A ball screw nut on a robot's lifting shaft is turned by a toothed belt. Design the pulley on the nut. Datum: the lower end face of the nut's sleeve.
- Sleeve: 50 mm across, six M6 threads on a 38 mm circle, opening downward. The nut's housing, 66 mm across, stands still round it and ends 4 mm above the datum.
- The 25 mm shaft slides and turns through the middle.
- Belt: HTD 5M, 15 mm wide, 425 mm long, its middle 8 mm below the datum. The motor's flanged 20-tooth pulley stands 136.6 mm away and must turn twice per turn of the nut.
- Another pulley turns 19.5 mm below the datum; it has a 58 mm pocket that screw heads may enter.
- Belt pull up to 240 N, speed up to 2,550 rpm.
- Dry, indoors; 600 a year.

Two to one from 20 teeth means 40 teeth, 62.5 mm across the tips. The blank is sawn from 6061 bar that already has HTD grooves, so no teeth are cut here; it is turned and drilled.

The pulley is 20 mm wide, 2.5 mm more than the belt on each side. It needs no flanges, since the motor's pulley guides the belt. A recess, 50 mm across and 2 mm deep, centres it on the sleeve and still leaves about 4 mm under the tooth grooves. The underside then lies 18 mm below the datum, 1.5 mm clear of the next pulley, and the top 2 mm above the datum, 2 mm clear of the nut's housing.

At 240 N the belt turns it with 240 × 0.0318 = 7.6 N m, which the six M6 screws carry by friction. They go in from below, and their heads turn inside the neighbour's pocket. A 27 mm bore clears the shaft by 1 mm.

CAD program (build123d, mm):

```python
"""Lift pulley; z = 0 is its underside, 18 below the end face of the nut's sleeve."""

import math
from functools import cache
from build123d import *

LEAD_IN = 0.5
CLEAR = {3: 3.4, 4: 4.5, 5: 5.5, 6: 6.6, 8: 9, 10: 11}
CENTRE = [(0, 0)]


def ring(circle, count, first=0, x=0):
    """Places on a bolt circle."""
    turns = [math.radians(first + 360 * k / count) for k in range(count)]
    return [(x + circle / 2 * math.cos(t), circle / 2 * math.sin(t)) for t in turns]


QUILL_WAY = 27
SCREW_SLEEVE_D = 50
LIFT_SCREWS = ring(38, 6)
BELT_PITCH = 5
BELT_LINE = 0.57
TOOTH_DEEP, TOOTH_R, TOOTH_FLANK, TOOTH_TIP_R = 2.16, 1.55, 6, 0.48  # groove of an HTD 5M pulley, ISO 13050
LIFT_BELT = 15
LIFT_MARGIN = 2.5
LIFT_TEETH = 40
LIFT_WIDE = LIFT_BELT + 2 * LIFT_MARGIN
LIFT_PILOT = 2
CUT = Mode.SUBTRACT
STANDING = (Align.CENTER, Align.CENTER, Align.MIN)
FLIP = Rot(0, 180, 0)


def places(spots, z, down=False, on=Location()):
    """A place at each spot on the height z; its own z axis leaves the face."""
    return [on * Pos(x, y, z) * (FLIP if down else Location()) for x, y in spots]


def polygon(points, plane=Plane.XY, radius=0):
    with BuildSketch(plane) as sketch:
        Polygon(*points, align=None)
        if radius:
            fillet(sketch.vertices(), radius)
    return sketch.sketch


def slab(sketch, z0, z1, mode=Mode.ADD):
    extrude(Pos(0, 0, z0) * sketch, z1 - z0, dir=(0, 0, 1), mode=mode)


def boss(d, z0, z1, spots=CENTRE, mode=Mode.ADD):
    with Locations(*places(spots, min(z0, z1))):
        Cylinder(d / 2, abs(z1 - z0), align=STANDING, mode=mode)


def bore(d, z0, z1, spots=CENTRE):
    boss(d, z0, z1, spots, CUT)


def turned(profile):
    """A profile (radius, z), revolved about z."""
    revolve(polygon(profile, Plane.XZ), Axis.Z)


@cache
def revolved(*profile):
    with BuildPart() as tool:
        turned(profile)
    return tool.part


def sink(tool, at):
    with Locations(*at):
        add(tool, mode=CUT)


def seat(d, mouth, floor, spots=CENTRE, lead=LEAD_IN):
    """A fitting bore with a lead-in at its mouth."""
    r, deep = d / 2, abs(mouth - floor)
    sink(revolved((0, 0), (0, -deep), (r, -deep), (r, -lead), (r + lead, 0)), places(spots, mouth, mouth < floor))


def tip_radius(teeth, line=BELT_LINE):
    return BELT_PITCH * teeth / math.tau - line


def toothed_rim(teeth):
    """An HTD pulley's outline: each groove has a round root, two open flanks and a radius at each tip."""
    tip, lean = tip_radius(teeth), math.radians(TOOTH_FLANK)
    up, out = Vector(math.cos(lean), math.sin(lean)), Vector(-math.sin(lean), math.cos(lean))
    root = Vector(tip - TOOTH_DEEP + TOOTH_R, 0)
    beside = root + out * (TOOTH_R + TOOTH_TIP_R)
    corner = beside + up * (math.sqrt((tip - TOOTH_TIP_R) ** 2 - beside.dot(out) ** 2) - beside.dot(up))
    half = [root + out * TOOTH_R, corner - out * TOOTH_TIP_R, corner + (corner.normalized() - out).normalized() * TOOTH_TIP_R, corner.normalized() * tip]
    other = [Vector(p.X, -p.Y) for p in half]
    with BuildLine() as pitch:
        ThreePointArc(other[0], (tip - TOOTH_DEEP, 0), half[0])
        for points in (half, other):
            Line(*points[:2])
            ThreePointArc(*points[1:])
        RadiusArc(half[3], other[3].rotate(Axis.Z, 360 / teeth), -tip)
    return Face(Wire([edge.rotate(Axis.Z, 360 * k / teeth) for k in range(teeth) for edge in pitch.edges()]))


with BuildPart() as pulley:
    slab(toothed_rim(LIFT_TEETH), 0, LIFT_WIDE)
    bore(QUILL_WAY, 0, LIFT_WIDE)
    seat(SCREW_SLEEVE_D, LIFT_WIDE, LIFT_WIDE - LIFT_PILOT)
    bore(CLEAR[6], 0, LIFT_WIDE, LIFT_SCREWS)

result = pulley.part
```
